An operator steers a hanging load by two handles, and this part is the core of one of them. It is fixed in a 25.4 mm hole through an 8 mm steel arm and stands out square from it. Taking the arm's inner face as zero, a bought rubber grip for a 25 mm tube, 135 mm long with a 5 mm closed end, goes over the outer part, and its tip may reach 170 mm at most. The operator may push or pull with 250 N in any direction, at worst at the grip's tip. It is used indoors. 80 are needed a year.

The grip fixes the outside at 25 mm; length, wall and material are open. I saw it from S235 tube with a 2 mm wall, which welds to the steel arm and is coated with it.

At 148 mm long it starts flush with the arm's inner face and stands 140 mm clear of the outer one. The grip covers 130 mm of that. The remaining 10 mm stays bare, so the rubber keeps clear of the weld bead. The grip's tip then lies at 153 mm.

With 250 N at the tip, 145 mm from the arm's outer face, the bending moment is 36 N m. The section modulus of 25 × 2 tube is 770 mm³, so the stress is 47 MPa, a fifth of the yield strength. A thinner wall would also carry this, but 2 mm is easier to weld to 8 mm plate without burning through. Both ends are plain saw cuts, and the grip hides the outer one.

The part in CadQuery (millimetres):

```python
"""Handle tube."""

import cadquery as cq

PLATE_T = 8  # thickness of the steel arm
YOKE_W = 346
HANDLE_D = 25
HANDLE_WALL = 2
HANDLE_SPAN = 636
GRIP_END = 5
HANDLE_L = HANDLE_SPAN / 2 - GRIP_END - (YOKE_W / 2 - PLATE_T)
outside = HANDLE_D
bore = HANDLE_D - 2 * HANDLE_WALL
length = HANDLE_L

result = cq.Workplane("XY").circle(outside / 2).circle(bore / 2).extrude(length)
```
